The control receiver's antenna is a thin whip, which this part holds crosswise behind a quadcopter's tail. It sits on the base plate round two 6 mm standoffs, 20 mm apart, and must grip them until other parts close over it. Heights count from the plate's upper face: the plate's edge is 4 mm behind the standoff axes and 3 mm thick, level ground is 9.65 mm down, and a video antenna runs rearward 13 mm up. The whip needs a 4.5 mm passage, at least 12 mm from that antenna. Nothing may touch the ground with the tail 5° low, when the aircraft turns about a foot 1.3 mm behind the standoff axes. The foot is an M3 button head, taken here as 1.65 mm high, but it may be as low as 1.4 mm. Expect 60 °C in storage and 300 a year.

Two rings, each on its own stalk, carry the whip at two points, and a 4 mm wide bar joins their eyes. The part is PETG, which withstands the hot storage, and is printed solid and upside down so that the stalks rise from the bed. They rise at only 9°, so they and the rings need support beneath them.

The rings are centred 13.5 mm behind the standoffs and 3.1 mm below the plate's face. That puts their axis 16.1 mm from the video antenna's. They are 9.6 mm across, so they hang 1.75 mm above level ground and clear it until the tail is 7.9° low. At 5° 0.66 mm is left, and 0.41 mm with the lowest screw head. Rings 0.5 mm lower would keep only 0.16 mm, and with such a head they would touch by 0.09 mm. The printed height must still be checked. A harder tail landing loads the stalks, which can't fold away.

Each stalk leaves its eye level, drops behind the plate's edge, and tapers from 4.5 mm wide toward the ring, as the bending falls. The eyes are 3 mm high with 6.3 mm bores; two flats, 5.9 mm apart, spring them onto the standoffs.

The part in CadQuery (millimetres):

```python
"""Control antenna holder. Two eyes on a bar, each with a stalk that ends in a ring; the origin lies between the eyes' feet."""

import math
import cadquery as cq

LEAD_IN = 0.3  # chamfer at the mouth of a bore
TAIL_POST = (86.5, 10.0)
POST_D = 6.0
SLEEVE_D, SLEEVE_BORE = 8.8, POST_D + 0.3
SLEEVE_FLATS, SLEEVE_FLAT_H, SLEEVE_RAMP = POST_D - 0.1, 3.0, 0.8  # two flats in a bore spring it oval on the standoff
RX_T, RX_BAR_W = 3.0, 4.0
RX_RING = (13.5, -3.1)  # so high that it clears the ground with the tail 5 degrees low, even on the lowest screw heads
RX_RING_D, RX_RING_BORE = 9.6, 4.5  # takes the whips of a 915 MHz or 2.4 GHz T antenna
RX_ROOT_W, RX_TIP_W = 5.0, 2.8  # a stalk tapers from its eye's axis to the far side of its ring
RX_STALK = [(3.4, 0, 0), (5, 0, 1), (9.7, -1.6, 0), (15, 1.4, 0), (5.4, RX_T, 4), (3.4, RX_T, 0)]  # (x, z) from the eye's foot


def both(point):
    """A point of the right-hand side and its twin on the left."""
    return [(point[0], side * point[1]) for side in (1, -1)]


def outline(corners, width):
    """A bar of the given width, centred on XZ, through the corners (x, z, radius)."""
    bar = cq.Workplane("XZ").polyline([corner[:2] for corner in corners]).close().extrude(width / 2, both=True)
    for x, z, radius in corners:
        if radius:
            bar = bar.edges(cq.selectors.NearestToPointSelector((x, 0, z))).fillet(radius)
    return bar


def sleeve_bore(height):
    """A bore that is pushed down a standoff, with a lead-in at the lower end and ramps onto the flats above it."""
    wall, flat = SLEEVE_BORE / 2, SLEEVE_FLATS / 2
    side = (
        cq.Workplane("XZ")
        .polyline([(wall, LEAD_IN), (wall, SLEEVE_FLAT_H), (flat, SLEEVE_FLAT_H), (flat, LEAD_IN + SLEEVE_RAMP)])
        .close()
        .extrude(wall, both=True)
    )
    return (
        cq.Workplane("XY")
        .circle(wall)
        .extrude(height)
        .cut(side)
        .cut(side.mirror("YZ"))
        .union(cq.Workplane(obj=cq.Solid.makeCone(wall + LEAD_IN, wall, LEAD_IN)))
    )


eyes = both((0, TAIL_POST[1]))
reach = math.ceil(RX_RING[0] + RX_RING_D / 2)

ring = cq.Workplane("XZ").center(*RX_RING).circle(RX_RING_D / 2).extrude(RX_ROOT_W / 2, both=True)
ring_bore = cq.Workplane("XZ").center(*RX_RING).circle(RX_RING_BORE / 2).extrude(RX_ROOT_W, both=True)
taper = (
    cq.Workplane("XY")
    .polyline([*both((0, RX_ROOT_W / 2)), *reversed(both((reach, RX_TIP_W / 2)))])
    .close()
    .extrude(reach, both=True)
)
stalk = outline(RX_STALK, RX_ROOT_W).union(ring).cut(ring_bore).intersect(taper)
bore = sleeve_bore(RX_T)

holder = (
    cq.Workplane("XY")
    .rect(RX_BAR_W, 2 * TAIL_POST[1])
    .extrude(RX_T)
    .union(cq.Workplane("XY").pushPoints(eyes).circle(SLEEVE_D / 2).extrude(RX_T))
)
for x, y in eyes:
    holder = holder.union(stalk.translate((x, y, 0))).cut(bore.translate((x, y, 0)))

result = holder
```
